Each plush cat's head has two ears, so we need 100,000 a year. Take the middle of the foot's widest line, from side to side, as datum.

The foot is sewn to a flat, shorn place on the head, 31 mm long and 19.5 mm wide with round ends. The middle of this place lies 3 mm behind the datum. A pink felt triangle, about 15 mm wide, 9 mm high and 1.5 mm thick, is sewn to the front of the ear with its base at the foot, 3.3 mm off centre.

The ear may stand up to 15 mm off the head, fur included. It must keep its shape after being squashed in a bag. Children and adults alike will hold the toy by it, so reckon with a 90 N pull along the ear.

A flat flap of cloth would fold over in a bag, so the ear is a stuffed hood. It is black polyester plush, cut flat with darts that give the hood its depth, formed over a small last, and open at the foot for stuffing and sewing. The foot is drawn at the seam line, so cut the cloth 5 mm longer there and turn this allowance inward.

The foot is 27 mm wide. It reaches 11.5 mm back from the datum and only 2 mm forward, and this depth props the ear up. It stands 10.5 mm high under the pile, or about 13 mm with it.

An empty hood would stay squashed, since 0.35 mm of knitted backing has no spring to push a dent out again. So its hollow, about 2 cm³, is filled with loose polyester fibre, which springs back and lifts the cloth with it. At 0.05 g/cm³ that takes 2 × 0.05 = 0.1 g an ear; much more would round the flat front. The fibre goes in after the felt is sewn on and before the foot is, and the head's cloth then shuts it in.

The front is drawn flat and shorn, so that the felt lies on cloth and not on tufts. The back keeps its full pile.

The foot's edge is about 69 mm round. Spread over it, 90 N is 90 / 69 = 1.3 N per millimetre of seam. The stitches are still to be pull-tested.

CAD program (CadQuery, mm):

```python
"""Outer ear."""

import math
import cadquery as cq

CLOTH = 0.35  # knitted backing; the mass of the pile on it is left out
PILE = 1.9  # mean height of a tuft
TUFT_W, TUFT_STEP = 3.5, 5  # across the nap; from row to row
EAR_W, EAR_H, EAR_BACK, EAR_FRONT, EAR_TAPER = 27, 10.5, 11.5, 2, 1.25

EAR_SEATS = [(cq.Plane((0, -EAR_FRONT, 0), (1, 0, 0), (0, -1, 0)), EAR_W, 2 * EAR_H, 2, 0.5)]


class Lot:
    """Repeatable random numbers from a Mersenne Twister (MT19937)."""

    def __init__(self, seed):
        state = [19650218]
        for i in range(1, 624):
            state.append((1812433253 * (state[-1] ^ (state[-1] >> 30)) + i) & 0xFFFFFFFF)
        i = 1
        for factor, plus, step, turns in ((1664525, seed, 0, 624), (1566083941, 0, 1, 623)):
            for _ in range(turns):
                mixed = (state[i - 1] ^ (state[i - 1] >> 30)) * factor
                state[i] = ((state[i] ^ mixed) + plus - step * i) & 0xFFFFFFFF
                i += 1
                if i == 624:
                    state[0], i = state[623], 1
        state[0] = 0x80000000
        self.state, self.k = state, 0

    def word(self):
        state, k = self.state, self.k
        y = (state[k] & 0x80000000) | (state[(k + 1) % 624] & 0x7FFFFFFF)
        state[k] = state[(k + 397) % 624] ^ (y >> 1) ^ (0x9908B0DF if y & 1 else 0)
        y, self.k = state[k], (k + 1) % 624
        y ^= y >> 11
        y ^= (y << 7) & 0x9D2C5680
        y ^= (y << 15) & 0xEFC60000
        return y ^ (y >> 18)

    def uniform(self, low, high):
        a, b = self.word() >> 5, self.word() >> 6
        return low + (high - low) * (a * 2**26 + b) / 2**53


def ear_form(u, v):
    """A hood with a flat front: u runs from root to tip, v round it."""
    out, turn = abs(math.cos(u * math.pi / 2)) ** EAR_TAPER, 2 * math.pi * v
    back = -out * math.cos(turn)
    return cq.Vector(EAR_W / 2 * out * math.sin(turn), EAR_BACK * back if back > 0 else EAR_FRONT * math.tanh(EAR_BACK * back / EAR_FRONT), EAR_H * math.sin(u * math.pi / 2))


def seated(point, seats):
    """A point of the cloth as the seats draw it, and the share of the pile that is left there."""
    pile = 1
    for plane, long, wide, blend, reach in seats:
        off = point - plane.origin
        high = off.dot(plane.zDir)
        if high > -reach:
            away = math.hypot(max(abs(off.dot(plane.xDir)) - (long - wide) / 2, 0), off.dot(plane.yDir)) - wide / 2
            t = min(max(away / blend, 0), 1)
            free = t * t * (3 - 2 * t)
            point, pile = point - plane.zDir * (high * (1 - free)), min(pile, free)
    return point, pile


def tufts(form, seats, middle):
    """Staggered rows of four-sided tufts that lean with the nap. Each facet is three corners, each corner (inside, outside)."""
    lot = Lot(7)

    def length(line):
        return sum((line((k + 1) / 24) - line(k / 24)).Length for k in range(24))

    def root(u, v, du, dv):
        (point, pile), near = seated(form(u, v), seats), min(max(u, du), 1 - du)
        a, b, c, d = (seated(form(*uv), seats)[0] for uv in ((near - du, v), (near + du, v), (near, v - dv), (near, v + dv)))
        out = (b - a).cross(d - c)
        if abs(point.z) < 1e-6:  # the seam stays in its plane
            point, out = cq.Vector(point.x, point.y, 0), cq.Vector(out.x, out.y, 0)
        return point, point + out.normalized() * math.copysign(CLOTH * (1 + 0.35 * pile), out.dot(point - middle))

    count, rows = round(length(lambda u: form(u, 0.4)) / TUFT_STEP), []
    for r in range(count + 1):
        u, inside = r / count, 0 < r < count
        n = round(length(lambda v: form(u, v)) / TUFT_W)
        spots = [0, *((k + 1 - r % 2 / 2) / n for k in range(n - 1 + r % 2)), 1] if n else [0]
        row = [(v, root(u + inside * (0 < v < 1) * lot.uniform(-0.2, 0.2) / count, v, 0.6 / count, 0.8 / max(n, 8))) for v in spots]
        if n:
            row[-1] = (1, row[0][1])
        rows.append(row)
    facets = []
    for r, row in enumerate(rows):
        for (v0, left), (v1, right) in zip(row, row[1:]):
            v = (v0 + v1) / 2
            behind, ahead = ([min(rows[k], key=lambda spot: abs(spot[0] - v - (k - r) * 1e-6))[1]] if 0 <= k <= count else [] for k in (r - 1, r + 1))
            lean, toward = (lot.uniform(0.25, 0.45), ahead[0]) if ahead else (0.25, behind[0])
            high = PILE * lot.uniform(0.7, 1.15) * seated(form((r + (lean if ahead else -lean)) / count, v), seats)[1]
            inner, outer = ((left[k] + right[k]) * ((1 - lean) / 2) + toward[k] * lean for k in (0, 1))
            out, foot = (outer - inner).normalized(), [left, *behind, right, *ahead]
            facets += [(a, b, (inner + out * high, outer + out * high)) for a, b in zip(foot, foot[1:] + foot[:1])]
    return facets


def cloth_side(plush, side):
    """The faces of a panel's inside (0) or outside (1), and its edge at the seam."""
    facets = [[corner[side] for corner in facet] for facet in plush]
    seam = [ends[0] for facet in facets if len(ends := [p for p in facet if abs(p.z) < 1e-6]) == 2]
    faces = [cq.Face.makeFromWires(cq.Wire.makePolygon(facet, close=True)) for facet in facets]
    return faces, cq.Wire.makePolygon(seam, close=True)


def panel(form, seats, middle):
    plush = tufts(form, seats, cq.Vector(middle))
    (inner, inner_seam), (outer, outer_seam) = cloth_side(plush, 0), cloth_side(plush, 1)
    rim = cq.Face.makeFromWires(outer_seam, [inner_seam])
    return cq.Solid.makeSolid(cq.Shell.makeShell([*inner, *outer, rim]))


# The loose polyester fibre that fills the hood isn't drawn
ear = panel(ear_form, EAR_SEATS, (0, EAR_BACK / 3, 0))

result = cq.Workplane(obj=ear)
```
